- Extends a motor's pulley so that a second bearing can support its outer end.
- From the pulley's outer end face, on the axis: the pulley's 14 H7 bore is free for 18 mm inward, where the motor's shaft begins. A 5 mm keyway runs along the bore.
- Bearing 608: bore 8, outside 22, width 7. Its near side stands 2 mm outward from the face.
- Only the bearing's inner ring may be touched.
- Load: 360 N across the axis at the bearing's middle. No torque passes.
- Speed up to 4,800 rpm, so both seats must share one axis.
- 300 a year.

At 4,800 rpm any offset between pulley and bearing would shake the belt, so both diameters are turned and ground on one piece of 42CrMo4, with the journal within 0.02 mm of the spigot's axis.

The spigot is 14.04 h7, a press fit in the 14 H7 bore. It uses the full 18 mm available, because it must hold by friction and resist tilting. A 17 mm collar stops it at the pulley's face.

The collar is 1.5 mm thick. A smaller shoulder of 11.5 mm carries on to 2 mm, so only the bearing's inner ring is touched. The journal is 8.01 mm and 7 long, a light press fit.

The bearing's 360 N acts 3.5 mm from that shoulder. The bending stress in the 8 mm journal is 360 x 3.5 / 50 = 25 MPa. The bearing's bore sets the diameter, and strength is ample.

The part in build123d (millimetres):

```python
"""Pulley stub."""

from build123d import *

OUTBOARD_BORE = 8
OUTBOARD_W = 7
STUB_JOURNAL_D = OUTBOARD_BORE + 0.01  # m5
STUB_SPIGOT_L = 18
STUB_PRESS = 0.04
STUB_COLLAR_D, STUB_COLLAR_T, STUB_SHOULDER_D, STUB_SHOULDER_Z = 17, 1.5, 11.5, 2
MOTOR_SHAFT_D = 14


def half_section(points):
    """A turned section through (diameter, z) points."""
    with BuildSketch(Plane.XZ) as section:
        Polygon(*[(d / 2, z) for d, z in points], align=None)
    return section.sketch


c, spigot, end = 0.3, MOTOR_SHAFT_D + STUB_PRESS, STUB_SHOULDER_Z + OUTBOARD_W
with BuildPart() as stub:
    revolve(half_section([(0, -STUB_SPIGOT_L), (spigot - 0.6, -STUB_SPIGOT_L), (spigot, 1 - STUB_SPIGOT_L), (spigot, 0), (STUB_COLLAR_D, 0), (STUB_COLLAR_D, STUB_COLLAR_T), (STUB_SHOULDER_D, STUB_COLLAR_T),
                          (STUB_SHOULDER_D, STUB_SHOULDER_Z), (STUB_JOURNAL_D, STUB_SHOULDER_Z), (STUB_JOURNAL_D, end - c), (STUB_JOURNAL_D - 2 * c, end), (0, end)]), Axis.Z)

result = stub.part
```
